- Turns a toy dinosaur's leg back and forth from a rotating crank.
- Datum: the hip axis. The crank's axis lies 22 mm away.
- The crank's acetal pin is 3 mm thick and circles at 4.6 mm radius, two turns a second. It therefore comes as near as 17.4 mm to the hip and as far as 26.6 mm.
- The leg's pivot ends in a square socket, 5.62 mm wide and 3 mm deep. Its sides lie parallel to the lever's centre line. A 2.6 mm tapping screw on the hip axis holds the lever on.
- Space along the axis: 3.6 mm between the crank's web and the body.
- A slip clutch limits the crank to 0.075 N·m, or 16 N at the pin when crank and lever are in line. Near the stroke's ends the force can rise further.
- It should run quietly for the toy's life, with grease at most.
- 200,000 are needed yearly.

The pin's distance from the hip changes by 9.2 mm each turn, so the lever is a fork and not a rod with an eye.

- **Fork:** a slot 3.2 mm wide gives the 3 mm pin 0.2 mm play. It starts 15.6 mm from the hip, 0.3 mm clear of the pin at its nearest, and is open at the far end. The tines reach past the pin's farthest place.
- **Strength:** the plate is 3 mm thick, and each tine is about 3.5 mm wide at its root. With 16 N at 26.6 mm the root stress is 16 × 9.4 / (3 × 3.5² / 6) = 25 MPa. PA6 carries that and bends before it breaks, which helps against the higher force near the stroke's ends.
- **Drive:** a 5.5 mm square stands 2.8 mm out of the plate and fills the socket. A 2.9 mm hole passes the screw.
- **Wear:** PA6 against an acetal pin is a quiet pair.

It is flat and the same on both sides of the toy, so one simple moulding serves both legs.

CAD program (FreeCAD, mm):

```python
"""Hip lever."""

import math
import FreeCAD as App
import Part
from FreeCAD import Vector

PLAY = 0.2
CLEAR = 2.9


def polar(start, length, angle):
    return start + Vector(length * math.cos(math.radians(angle)), length * math.sin(math.radians(angle)), 0)


KEY = 5.5
KEY_H = 3
KEYED_T = 3
HIP_ARM = 22
THROW = 4.6
LINK_PIN = 3


def box(x0, x1, y0, y1, z0, z1):
    return Part.makeBox(x1 - x0, y1 - y0, z1 - z0, Vector(x0, y0, z0))


def belt(x0, r0, x1, r1):
    """The outline that a belt takes round two circles on the x axis, the one at x0 on the left."""
    left, right = Vector(x0, 0, 0), Vector(x1, 0, 0)
    turn = math.degrees(math.acos((r0 - r1) / (x1 - x0)))
    a, b = polar(left, r0, turn), polar(left, r0, -turn)
    c, d = polar(right, r1, -turn), polar(right, r1, turn)
    edges = [
        Part.Arc(a, polar(left, r0, 180), b).toShape(),
        Part.LineSegment(b, c).toShape(),
        Part.Arc(c, polar(right, r1, 0), d).toShape(),
        Part.LineSegment(d, a).toShape(),
    ]
    return Part.Face(Part.Wire(edges))


def keyed(outline):
    """A plate with the square that enters the limb's journal."""
    part = outline.extrude(Vector(0, 0, KEYED_T))
    part = part.fuse(box(-KEY / 2, KEY / 2, -KEY / 2, KEY / 2, 1, KEYED_T + KEY_H - PLAY))
    part = part.cut(Part.makeCylinder(CLEAR / 2, 8, Vector(0, 0, -1)))
    return part.removeSplitter()


outline = belt(-HIP_ARM - THROW + 1.5, 4.1, 0, 7.2)
slot_r = (LINK_PIN + PLAY) / 2
slot_end = -HIP_ARM + THROW + LINK_PIN / 2 + 0.3
outline = outline.cut(belt(slot_end - 20 + slot_r, slot_r, slot_end - slot_r, slot_r)).Faces[0]

result = keyed(outline)
Part.show(result)
```
